This part links the end of a leg strut to the pad on the front of a wearer's thigh and takes the straps that close the cuff, 40,000 a year, in sweat and rain. Everything is measured in mm from a 4 mm cross pin in the strut's end, with x outward, y forward and z along the thigh: the strut's pocket is 16 wide at the pin, its roof lies 4.5 ahead of the pin and its rim 6.5 behind, and the pad's face is a cylinder of radius 80 whose crest lies at y -27. The part must tilt 24 degrees each way in the pocket and stop there by itself, pass 36 N fore and aft, and hold a 38 mm webbing strap on either side.

Pivot, stops, pad support and strap bars fit in one moulding of glass-filled nylon, so nothing has to be joined.

- **Pivot.** Two lugs, about 2.9 thick at the pin and 15 across, stand in the 16 mm pocket. A thin web ties them. Both are drilled 4.1 in one pass, so that the holes are in line.
- **Stops.** The lugs' heads are slightly crowned, and their corners meet the pocket's roof at 24 degrees. Behind the rim the lugs spread into a broad foot, which leaves the strut's end room to tilt.
- **Plate.** It is 3 thick and 74 high, and follows the pad's radius in the middle, so that it bears evenly.
- **Straps.** Toward the sides the plate kicks forward into flat wings. That leaves about 5 mm to the pad for webbing to go round the bars. The slots are 40 x 3.3, and the bars outside them 4.4 wide.

The part in FreeCAD (millimetres):

```python
"""Thigh plate."""

import math

import FreeCAD as App
import Part
from FreeCAD import Vector

CUFF_TILT = 24
WEBBING_W = 38
BAR_D = 4.4
SLOT_W = 3.3
CUFF_PIN = (4, 7, 3.2, 0.6, 7)  # shank, head, and groove, thickness and outside of its DIN 6799 clip
PLATE_DROP, PLATE_T, PLATE_H, PLATE_WING_H, PLATE_BAR_X, PLATE_BAR_Y = 24, 3, 74, 50, 35, -28.5
LUG_R, LUG_T, LUG_SPAN, TIP_ROOF = 4.2, 3, 15.2, 4.5
FRONT_PAD_R = 80
FRONT_PAD_Y = -PLATE_DROP - PLATE_T - FRONT_PAD_R


def sin(angle):
    return math.sin(math.radians(angle))


def cos(angle):
    return math.cos(math.radians(angle))


def drafted(a0, a1, y0, y1, draft=1):
    """The corners of a section from a0 to a1 at y0 that narrows toward y1."""
    inset = (y1 - y0) * math.tan(math.radians(draft))
    return [(a0, y0), (a1, y0), (a1 - inset, y1), (a0 + inset, y1)]


def polygon_face(points):
    return Part.Face(Part.makePolygon(points + points[:1]))


def rectangle(x0, x1, y0, y1):
    return [(x0, y0), (x1, y0), (x1, y1), (x0, y1)]


def rounded(corners):
    """A flat face in the XZ plane from its corners (x, z, radius)."""
    points = [Vector(x, 0, z) for x, z, _ in corners]
    arcs = []
    for i, (_, _, radius) in enumerate(corners):
        corner = points[i]
        back = (points[i - 1] - corner).normalize()
        ahead = (points[(i + 1) % len(points)] - corner).normalize()
        half = back.getAngle(ahead) / 2
        setback = radius / math.tan(half)
        middle = (back + ahead).normalize() * (radius / math.sin(half) - radius)
        arcs.append((corner + back * setback, corner + middle, corner + ahead * setback))
    edges = []
    for i, arc in enumerate(arcs):
        edges.append(Part.LineSegment(arcs[i - 1][2], arc[0]).toShape())
        edges.append(Part.Arc(*arc).toShape())
    return Part.Face(Part.Wire(edges))


def plate_band():
    """The thigh plate follows the pad in the middle and kicks out into two flat wings."""
    kick_x, kick_y, kick_r = 25.5, PLATE_BAR_Y + 20, 20
    pad_r = FRONT_PAD_R + PLATE_T / 2
    rise = kick_y - FRONT_PAD_Y
    lean = math.degrees(math.atan2(kick_x, rise) - math.acos((kick_r + pad_r) / math.hypot(kick_x, rise)))
    z0 = -PLATE_H
    end = 2 * PLATE_BAR_X
    surfaces = []
    for offset in (-PLATE_T / 2, PLATE_T / 2):
        r_kick, r_pad = kick_r - offset, pad_r + offset
        right = [Vector(end, PLATE_BAR_Y + offset, z0)]
        right += [Vector(kick_x - r_kick * sin(a), kick_y - r_kick * cos(a), z0) for a in (0, lean / 2, lean)]
        right.append(Vector(r_pad * sin(lean), FRONT_PAD_Y + r_pad * cos(lean), z0))
        left = [Vector(-p.x, p.y, p.z) for p in right]
        surfaces.append([
            Part.LineSegment(right[0], right[1]).toShape(),
            Part.Arc(right[1], right[2], right[3]).toShape(),
            Part.LineSegment(right[3], right[4]).toShape(),
            Part.Arc(right[4], Vector(0, FRONT_PAD_Y + r_pad, z0), left[4]).toShape(),
            Part.LineSegment(left[4], left[3]).toShape(),
            Part.Arc(left[3], left[2], left[1]).toShape(),
            Part.LineSegment(left[1], left[0]).toShape(),
        ])
    lower, upper = surfaces
    left_end, right_end = [
        Part.LineSegment(
            Vector(x, PLATE_BAR_Y - PLATE_T / 2, z0),
            Vector(x, PLATE_BAR_Y + PLATE_T / 2, z0),
        ).toShape()
        for x in (-end, end)
    ]
    face = Part.Face(Part.Wire(lower + [left_end] + upper[::-1] + [right_end]))
    return face.extrude(Vector(0, 0, 2 * PLATE_H))


def thigh_plate_moulding():
    edge, root = PLATE_BAR_X + BAR_D / 2, -PLATE_DROP - 1.5
    stop = (TIP_ROOF - LUG_R * sin(CUFF_TILT)) / cos(CUFF_TILT)
    quarter = [(edge, PLATE_WING_H / 2, 4), (12, PLATE_H / 2, 14)]
    upper = quarter + [(-x, z, r) for x, z, r in quarter[::-1]]

    flank = [(LUG_R, stop), (LUG_R + 0.5, -14), (24, root)]
    outline = [Vector(-LUG_SPAN, y, z) for z, y in flank + [(-z, y) for z, y in flank[::-1]]]
    tip = Part.Arc(outline[-1], Vector(-LUG_SPAN, LUG_R - 0.1, 0), outline[0]).toShape()
    side_view = Part.Face(Part.Wire(Part.makePolygon(outline).Edges + [tip]))
    side_view = side_view.extrude(Vector(2 * LUG_SPAN, 0, 0))
    lugs = []
    for side in (1, -1):
        inner, outer = sorted((side * (LUG_SPAN / 2 - LUG_T - 0.2), side * (LUG_SPAN / 2 + 0.2)))
        section = [Vector(x, y, -PLATE_H / 2) for x, y in drafted(inner, outer, root, LUG_R + 1, 0.6)]
        lugs.append(polygon_face(section).extrude(Vector(0, 0, PLATE_H)).common(side_view))

    plate = plate_band().common(rounded(upper + [(-x, -z, r) for x, z, r in upper]).extrude(Vector(0, -PLATE_H, 0)))
    for side in (1, -1):
        x = side * (PLATE_BAR_X - BAR_D / 2 - SLOT_W / 2)
        h = (WEBBING_W + 2) / 2  # for 38 mm webbing
        slot = rounded([(a, b, 0.8) for a, b in rectangle(x - SLOT_W / 2, x + SLOT_W / 2, -h, h)])
        plate = plate.cut(slot.extrude(Vector(0, -PLATE_H, 0)))

    # The web between the lugs ends inside them
    web_x = LUG_SPAN / 2 - 1.5
    web = polygon_face([Vector(-web_x, y, z) for z, y in drafted(-1.1, 1.1, root, -5, 0.6)])
    web = web.extrude(Vector(2 * web_x, 0, 0))
    return plate.multiFuse(lugs + [web]).removeSplitter()


pin_hole = Part.makeCylinder(CUFF_PIN[0] / 2 + 0.05, 2 * LUG_SPAN, Vector(-LUG_SPAN, 0, 0), Vector(1, 0, 0))
plate = thigh_plate_moulding().cut(pin_hole)

result = plate.removeSplitter()
Part.show(result)
```
